- Closes one side of a robot's wrist fork. The same part is to fit both sides.
- Datum: the wrist's bend axis, on the fork's flat side face.
- The face is rounded at R48 about the axis and at R42 about a point 144 behind it.
- One side holds a belt drive: pulleys 26 across, on the axis and 114 behind it, standing 16 above the face.
- The other holds motor leads wound round the axis, out to R40 and 11 high, and a tube end 14 high.
- Three M4 threads: 169 behind the axis on the middle line, and 57 behind it, 35 to each side.
- It is next to the arc: spatter and heat.
- 200 a year.

Spatter would burn into a plastic lid, and 200 a year don't pay for a die, so the cover is sand-cast in A356, open side up.

Its outline follows the fork's face, 1 inside the edge. With 4 walls the room is R43 at the joint, 3 outside the wound leads; as the rim leans in, 2.4 are left at their top, 11 up. It is 23 high, which leaves 19 inside and 3 above the pulleys. As the outline is symmetrical about the middle line, one pattern serves both sides.

The three screw bosses stand clear of the belt, and the metal is fed through them. Alone, the rear boss would leave a wall of sand to the rim that is only 5 thick at the joint and 3.8 at 12 deep, too thin to count on in the mould. So a web fills that gap, from the boss to the rim and up to the joint face; for draft it is 12 wide there and 14 at its root. The M4 heads sit down in 8 mm holes with 12 below them, so nothing stands out to catch spatter. The rim leans in by 3° for the mould, and the crown is rounded at R11. Only the joint face is milled.

The part in CadQuery (millimetres):

```python
"""Fork cover. The wrist's bend axis stands at x = 900, y = 0, along Z; the fork's side face is z = 0, and behind is toward -X."""

import math
import cadquery as cq

FOREARM_L = 900
COVER_WALL = 4
FORK_R = 48
FORK_REAR_R = 42
FORK_START = 756
FORK_COVER_H, FORK_COVER_SCREWS = 23, [(731, 0), (843, -35), (843, 35)]
CLEAR = {3: 3.4, 4: 4.5, 5: 5.5, 6: 6.6, 8: 9, 10: 11, 12: 13.5, 16: 18}


def polar(r, angle):
    return r * math.cos(math.radians(angle)), r * math.sin(math.radians(angle))


def cover_shell(inset, height, crown):
    """A cast lid that is open toward -Z: drafted rim, rounded crown. Gives its outside and the room in it."""
    return [
        fork_outline(inset + wall)
        .extrude(height - wall, taper=3)
        .faces(">Z")
        .edges()
        .fillet(crown - wall)
        for wall in (0, COVER_WALL)
    ]


def fork_outline(inset=0):
    """Seen along the bend axis: a belt's shape round the wrist axis and the cover's rear end."""
    big, small = FORK_R - inset, FORK_REAR_R - inset
    lean = math.degrees(math.asin((big - small) / (FOREARM_L - FORK_START)))
    (bx, by), (sx, sy) = polar(big, 90 + lean), polar(small, 90 + lean)
    return (
        cq.Workplane("XY")
        .moveTo(FOREARM_L + bx, -by)
        .threePointArc((FOREARM_L + big, 0), (FOREARM_L + bx, by))
        .lineTo(FORK_START + sx, sy)
        .threePointArc((FORK_START - small, 0), (FORK_START + sx, -sy))
        .close()
    )


outside, room = cover_shell(1, FORK_COVER_H, 11)

for x, y in FORK_COVER_SCREWS:
    boss = cq.Solid.makeCone(7, 8, 20, pnt=cq.Vector(x, y, 0))
    room = room.cut(cq.Workplane(obj=boss))

# the web from the rear boss to the rim, with draft
web = (
    cq.Workplane("YZ", origin=(FORK_COVER_SCREWS[0][0], 0, 0))
    .polyline([(-6, 0), (6, 0), (7, 20), (-7, 20)])
    .close()
    .extrude(-16)
)
room = room.cut(web)

result = (
    outside.cut(room)
    .copyWorkplane(cq.Workplane("XY", origin=(0, 0, FORK_COVER_H)))
    .pushPoints(FORK_COVER_SCREWS)
    .cboreHole(CLEAR[4], 8, FORK_COVER_H - 12)
)
```
